This is the moving half of a folding joint in a spraying drone's rotor arm. Datum: arm axis, x outward from the pivot's station, y toward the pivot.

- Pivot: upright M6 bolt at y 28.5. The fixed fork's slot spans z -11.5 to 12.1, with its floor at y 21; a 1.5 mm friction washer, 14 mm across, lies on each side of your part.
- The fork fills the half with y below 0 from x 12 to 86. It is 39 mm across, with waists of 36.5 mm from x 40 to 56 and from x 62 to 66, tapering to 37 between x 74 and 86.
- A hand sleeve covers both halves with that cone. It is bored 37 mm to x 102, then threaded M36 x 1.5 to x 128. A 33.5 x 2 mm O-ring inside it must stop it backing off.
- The outer arm tube, 30 mm, starts at x 88.
- Wiring in a 25.8 mm guide passes through the middle.

The arm folds 134 degrees and must stop there. Thrust is 150 N at x 419. It gets wet with spray. 2,000 a year.

Open, the part must complete the fork's half cylinder; folded, it must find its own stop. I start from a 6061-T6 profile, a ring with one rib. Barrel, cone, thread and socket are turned in one chucking, so they share an axis. Lap and eye are milled.

The lap's flat face lies on the arm's axis and is the open stop. The eye is 20 mm thick, which leaves room for both washers. Its heel is a flat 7.5 mm from the bolt's centre; after 134 degrees it lies on the slot's floor.

The bore is 26 mm for the guide, and opens to 30.2 mm for 40 mm of tube, bonded in. Two dowel holes at x 94 back up the bond.

The O-ring's groove is the weakest turned section, 33.8 mm outside and 30.2 inside. There, 150 N x 320 mm = 48 N m gives 35 MPa, even without the tube's help. The groove squeezes the 2 mm ring to 1.6 mm.

The part in build123d (millimetres):

```python
"""Hinge tongue."""

from math import cos, radians, sin
from build123d import *

OUTER_FROM = 434
FOLD_R, PIN_Y, FOLD_ANGLE = 346, 28.5, 134
HINGE_D = 39
HINGE_BORE = 26
SOCKET_D = 30.2
KNUCKLE_HALF = 12
SLOT_FLOOR = 21
WAISTS, WAIST_D = ((40, 56), (62, 66)), 36.5
CONE_FROM, LAP_END, CONE_D, LAP_GAP = 74, 86, 37, 0.3
EYE_R, EYE_HALF, HEEL_L, RIB_Y, RIB_END = 7, 10, 9, 41, 38
RELIEF_FROM, THREAD_FROM, TONGUE_END, RELIEF_D = 99, 102, 128, 33.8
LOCK_D = 36
PIN_HOLE = 6.1
DOWEL_X = 94
DOWEL_HOLE = 3.98


def outline(points, radius=0, plane=Plane.XY):
    """A polygon with rounded corners."""
    with BuildSketch() as sketch:
        with BuildLine():
            Polyline(*points, close=True)
        make_face()
        if radius:
            fillet(sketch.vertices(), radius)
    face = sketch.face()
    return plane * (face if face.normal_at().Z > 0 else -face)


def arm_section(points):
    """(radius, x) points, to be revolved about X."""
    return outline([(x, r) for r, x in points])


def swung(x, y, angle):
    return x * cos(radians(angle)) - y * sin(radians(angle)), x * sin(radians(angle)) + y * cos(radians(angle))


def tongue_profile():
    """The extrusion that the tongue is cut from: a ring with one rib."""
    with BuildSketch() as sketch:
        Circle(HINGE_D / 2)
        Rectangle(RIB_Y, 2 * EYE_HALF, align=(Align.MIN, Align.CENTER))
        Circle(HINGE_BORE / 2, mode=Mode.SUBTRACT)
    return sketch.face()


def turned_away(contour, radius=45):
    """What the lathe takes off outside a contour of (radius, x)."""
    return arm_section([*contour, (radius, contour[-1][1]), (radius, contour[0][1])])


def socket_contour(mouth, floor):
    way = 1 if floor > mouth else -1
    return [(SOCKET_D / 2 + 0.5, mouth), (SOCKET_D / 2, mouth + way * 0.5), (SOCKET_D / 2, floor), (HINGE_BORE / 2, floor)]


TONGUE_SOCKET = socket_contour(TONGUE_END, OUTER_FROM - FOLD_R)
LAP = [*[(d / 2, x) for start, end in WAISTS for d, x in ((HINGE_D, start), (WAIST_D, start), (WAIST_D, end), (HINGE_D, end))], (HINGE_D / 2, CONE_FROM), (CONE_D / 2, LAP_END)]
LOCK_THREAD = [(LOCK_D / 2, LAP_END), (LOCK_D / 2, RELIEF_FROM), (RELIEF_D / 2, RELIEF_FROM), (RELIEF_D / 2, THREAD_FROM),
               (LOCK_D / 2, THREAD_FROM), (LOCK_D / 2, TONGUE_END - 1), (LOCK_D / 2 - 1, TONGUE_END)]
HEEL = [(x, y + PIN_Y) for x, y in (swung(PIN_Y - SLOT_FLOOR, -along, 270 - FOLD_ANGLE) for along in (0, HEEL_L))]   # lies on the slot's floor when folded
EYE_BACK = [(-EYE_R, PIN_Y), *HEEL, (EYE_R, HEEL[1][1]), (RIB_END, SLOT_FLOOR)]
TONGUE_FROM = -EYE_R - 1

shoulder = KNUCKLE_HALF + LAP_GAP
with BuildPart() as part:
    extrude(Plane.YZ.offset(TONGUE_FROM) * tongue_profile(), TONGUE_END - TONGUE_FROM, dir=(1, 0, 0))
    revolve(turned_away([(HINGE_D / 2, RIB_END), *LAP, *LOCK_THREAD]), Axis.X, mode=Mode.SUBTRACT)
    revolve(arm_section([*TONGUE_SOCKET, (HINGE_BORE / 2, TONGUE_END)]), Axis.X, mode=Mode.SUBTRACT)
    with BuildSketch():
        with BuildLine():
            Polyline((0, PIN_Y - EYE_R), (shoulder, PIN_Y - EYE_R), (shoulder, 0), (LAP_END + LAP_GAP, 0), (LAP_END + LAP_GAP, -HINGE_D),
                     (TONGUE_END, -HINGE_D), (TONGUE_END, SLOT_FLOOR), *reversed(EYE_BACK))
            RadiusArc(EYE_BACK[0], (0, PIN_Y - EYE_R), -EYE_R)
        make_face()
    extrude(amount=HINGE_D, both=True, mode=Mode.INTERSECT)
    with Locations((0, PIN_Y)):
        Cylinder(PIN_HOLE / 2, 2 * EYE_HALF, mode=Mode.SUBTRACT)
    with Locations((DOWEL_X, 0)):
        Cylinder(DOWEL_HOLE / 2, HINGE_D, mode=Mode.SUBTRACT)

result = part.part
```
